Inside a tester's head, this carriage joins the lift screw to a slide plate outside. Zero is the head's middle, the back wall (y, forward) and the carriage's mid-height; 150 a year.

- Guide blocks: faces at y 16, x -25, z ±30, four M3 each, 20 mm apart upward, 25 across.
- Screw: x 22, y 22. Its nut enters from below at z -51.5: body 24 mm across, 30 long, four M4 on a 32 mm circle.
- Slide plate: rear face at y 53, M5 at x ±48, z ±44.5.
- Limit flag: face at y 13, M3 at x -12, z ±4.5.

The body's front is at y 37. The front cover's face is at y 51, and its edges, at x ±39, come back to y 45.5. At the top, a stop ring round the screw meets the carriage at z 24.5; a fixed block above it, from x -8 to 42, reaches y 37. The probe, at x 0, y 101, pushes up with 600 N at worst.

The way out is a slot from y 37 to 45.5 on each side of the cover. A plate 6.5 mm thick and 108 mm wide passes through with 1 mm before and behind. Outside, two ribs 12 mm wide bring it forward to the slide plate.

The probe is 79 mm ahead of the screw, so 600 N makes 47 N·m. Over blocks 60 mm apart that is 790 N each, or 200 N per M3 screw. The lift screw stands 22 mm to the side, which adds 220 N across each block. A pad 32 mm wide reaches back to the blocks, and their long M3 screws go in from the front, sunk 7 mm.

The nut's boss stops at z 24.5, where it meets the ring. In front of the fixed block only the thin plate rises.

I mill all this from one block of 6061. Most of it becomes chips, but bolted wings would add two joints in the path of the force that is being measured.

The part in CadQuery (millimetres):

```python
"""Z carriage. Its wings pass through the slots beside the cover, and their ribs carry the slide plate.

Here y runs backward from the back wall, so the brief's y 16 is -16.
"""

import math
import cadquery as cq

BOTH = (-1, 1)
PITCH = {3: 0.5, 4: 0.7, 5: 0.8, 6: 1, 8: 1.25}
CORE = {3: 2.5, 4: 3.3, 5: 4.2, 6: 5, 8: 6.8}
CLEAR = {3: 3.4, 4: 4.5, 5: 5.5, 6: 6.6, 8: 9}
HEAD_ROOM = {3: 6, 4: 7.5, 5: 9.5, 6: 11}
LEAD_IN = 0.5
RUNNING_GAP = 1
POST_W = 30
SCREW_D = {"X": 12, "Y": 16, "Z": 12}
NUT_L, NUT_FLANGE = {"X": 50, "Y": 57, "Z": 40}, 10
NUT = {12: (24, 40, 30, 32, 4), 16: (28, 48, 40, 38, 5)}  # DIN 69051 nut: body, flange, flats, hole circle, screw
MGN15 = (15, 10, 40, 32, 42.1, 16, 4, 20, 25, 4)
FLAG_L = 16
FLAG_FOOT = 15
FLAG_SCREW = (4.5, 11)
FLAG_OVER = 13
HEAD_D = 37
Z_COVER_Y = -51
Z_COVER_EDGE = 5.5
Z_SCREW = (22, -22)
Z_RAIL_X = -25
Z_BLOCKS = (-30, 30)
Z_FLAG_X = -1
SLIDE_W = 108
SLIDE_H = 103
SLIDE_T = 10
SLIDE_Y = -63
SLIDE_SCREW = (48, 44.5)
WING_Y, WING_RIB = (Z_COVER_Y + Z_COVER_EDGE + RUNNING_GAP, -HEAD_D - RUNNING_GAP), 12
Z_PAD_W, Z_PAD_SINK, Z_BOSS_TOP, Z_PASS_D = 32, 7, 24.5, 15
CORNER_R = 5.5


def about(width, middle=0):
    return middle - width / 2, middle + width / 2


def tap(body, face, points, m, depth):
    """Blind tapped holes, drilled two pitches deeper than their thread."""
    return (
        body.copyWorkplane(face)
        .pushPoints(points).hole(CORE[m], depth + 2 * PITCH[m])
        .pushPoints(points).hole(m, depth)
    )


front, rear = WING_Y
bottom, top = about(SLIDE_H)
d = SCREW_D["Z"]
slide_face = SLIDE_Y + SLIDE_T
wing_back = cq.Workplane("XZ", origin=(0, rear, 0))
wing_front = cq.Workplane("XZ", origin=(0, front, 0))

wings = wing_back.rect(SLIDE_W, SLIDE_H).extrude(rear - front)
ribs = (
    wing_front.pushPoints([(s * (SLIDE_W - WING_RIB) / 2, 0) for s in BOTH])
    .rect(WING_RIB, SLIDE_H)
    .extrude(front - slide_face)
)

# seat of the blocks
pad_left, pad_right = about(Z_PAD_W, Z_RAIL_X)
pad = (
    wing_back.moveTo(pad_left, bottom)
    .lineTo(Z_SCREW[0], bottom)
    .lineTo(Z_SCREW[0], Z_BOSS_TOP)
    .lineTo(pad_right + CORNER_R, Z_BOSS_TOP)
    .tangentArcPoint((-CORNER_R, CORNER_R))
    .lineTo(pad_right, top)
    .lineTo(pad_left, top)
    .close()
    .extrude(rear + MGN15[5])
)

# seat of the flag
post_left, post_right = about(POST_W, Z_SCREW[0])
flag_left = Z_FLAG_X - FLAG_FOOT
rib = (
    wing_back.moveTo(post_left, bottom)
    .lineTo(post_right, bottom)
    .lineTo(post_right, Z_BOSS_TOP)
    .lineTo(post_left, Z_BOSS_TOP)
    .lineTo(post_left, FLAG_L / 2 + CORNER_R)
    .tangentArcPoint((-CORNER_R, -CORNER_R))
    .lineTo(flag_left, FLAG_L / 2)
    .lineTo(flag_left, -FLAG_L / 2)
    .lineTo(post_left - CORNER_R, -FLAG_L / 2)
    .tangentArcPoint((CORNER_R, -CORNER_R))
    .close()
    .extrude(rear + FLAG_OVER)
)

# the nut's boss
boss = cq.Workplane("XY", origin=(post_left, rear, bottom)).box(
    POST_W, Z_SCREW[1] + POST_W / 2 + 1 - rear, Z_BOSS_TOP - bottom, centered=False
)

carriage = wings.union(ribs).union(pad).union(rib).union(boss)

# bored seat of the nut with its lead-in
nut_face = cq.Workplane(cq.Plane(origin=(*Z_SCREW, bottom), xDir=(1, 0, 0), normal=(0, 0, -1)))
carriage = (
    carriage.copyWorkplane(nut_face)
    .hole(Z_PASS_D, SLIDE_H)
    .copyWorkplane(nut_face)
    .hole(NUT[d][0], NUT_L["Z"] - NUT_FLANGE + 1)
    .faces("<Z").edges("%CIRCLE").chamfer(LEAD_IN)
)
half = NUT[d][3] / 2 * math.cos(math.pi / 4)
carriage = tap(carriage, nut_face, [(a * half, b * half) for a in BOTH for b in BOTH], NUT[d][4], 11.5)

block_holes = [
    (Z_RAIL_X + b * MGN15[8] / 2, z + a * MGN15[7] / 2) for z in Z_BLOCKS for a in BOTH for b in BOTH
]
carriage = (
    carriage.copyWorkplane(wing_front)
    .pushPoints(block_holes)
    .cboreHole(CLEAR[3], HEAD_ROOM[3], Z_PAD_SINK)
)

carriage = (
    carriage.copyWorkplane(cq.Workplane("XZ", origin=(0, slide_face, 0)))
    .rarray(2 * SLIDE_SCREW[0], 2 * SLIDE_SCREW[1], 2, 2)
    .hole(5, rear - slide_face)
)

flag_face = cq.Workplane("ZX", origin=(0, -FLAG_OVER, 0))
carriage = tap(carriage, flag_face, [(s * FLAG_SCREW[0], Z_FLAG_X - FLAG_SCREW[1]) for s in BOTH], 3, 6)

result = carriage
```
